This upright stands at the front right of a glazed drying cabinet, carries the door and holds the front edge of the side pane. Take its axis and mid-height as datum. Corner blocks, 20 mm cubes with ribbed spigots 16.5 mm square and 22 mm long, seat its ends 480 mm apart. The 3.3 mm pane has its middle plane 5.25 mm to the right and its edge 12.5 mm to the rear, and wants at least 1.3 mm of silicone on each face. Two flat hinge leaves lie on the right-hand face, 10 mm from the axis, each with two M4 screws on the centre line, at heights of ±129 and ±157 mm. The door weighs 2 kg, with its centre 157 mm from the hinge pins. A 7 mm foam strip seals against the front face, 2 to 9 mm right of the axis. We need 1,000 a year.

The door's 20 N acts 157 mm from the pins, and the hinges are 286 mm apart, so each is pulled or pushed sideways with 20 x 157 / 286 = 11 N. That is little for a 20 mm square tube with 1.8 mm walls. The fixing matters more: the wall would give an M4 screw fewer than three turns of thread.

The post is therefore drilled for blind rivet nuts: four 6 mm holes through the outer wall, countersunk to 7 mm so that the nuts' heads lie flush and the hinge leaves sit flat.

Extruded 6063 gives the pane's groove along the same face, 6.5 mm wide between 10 mm lips, with 1.6 mm for silicone on each side of the glass. There is only one groove, so the front face stays plain and flat for the foam. The lips are mitred at both ends, and the 16.4 mm bore grips the spigots' ribs.

The model, in OpenSCAD:

```openscad
// Hinge post.

$fn = 96;

HEIGHT = 520;
TUBE = 20;
LIP = 10;
EDGE_R = 0.5;
WALL = 1.8;
LIP_T = 1.5;
GLASS = 3.3;
BED = 1.6;
GROOVE = GLASS + 2 * BED;
BORE = TUBE - 2 * WALL;
SPAN_Z = HEIGHT - 2 * TUBE;
HINGE_Z = 143;
HINGE_SCREW_Z = 14;
HINGE_SCREWS = [for (a = [-1, 1], b = [-1, 1]) a * HINGE_Z + b * HINGE_SCREW_Z];
NUT_HOLE = 6;
NUT_HEAD = 7;

length = SPAN_Z;
eps = 0.01;

// Square tube with a glazing groove along its -y face.
module profile_section() {
    // rounds the inner and the outer corners
    offset(r = EDGE_R) offset(r = -2 * EDGE_R) offset(delta = EDGE_R)
        difference() {
            union() {
                square(TUBE, center = true);
                for (y = [-TUBE / 2, -TUBE / 2 + LIP_T + GROOVE])
                    translate([TUBE / 2, y])
                        square([LIP, LIP_T]);
            }
            square(BORE, center = true);
        }
}

// Countersunk hole, down along -z from the origin.
module countersunk_hole(d, sink, depth) {
    rotate_extrude()
        polygon([
            [0, -depth],
            [d / 2, -depth],
            [d / 2, -(sink - d) / 2],
            [sink / 2 + eps, eps],
            [0, eps]
        ]);
}

difference() {
    linear_extrude(length, center = true)
        profile_section();

    // mitres of the lips
    rotate([90, 0, 0])
        linear_extrude(2 * TUBE, center = true)
            for (z = [-length / 2, length / 2])
                translate([TUBE / 2 + LIP, z])
                    circle(LIP, $fn = 4);

    for (z = HINGE_SCREWS)
        translate([0, -TUBE / 2, z])
            rotate([90, 0, 0])
                countersunk_hole(NUT_HOLE, NUT_HEAD, WALL + EDGE_R);
}
```
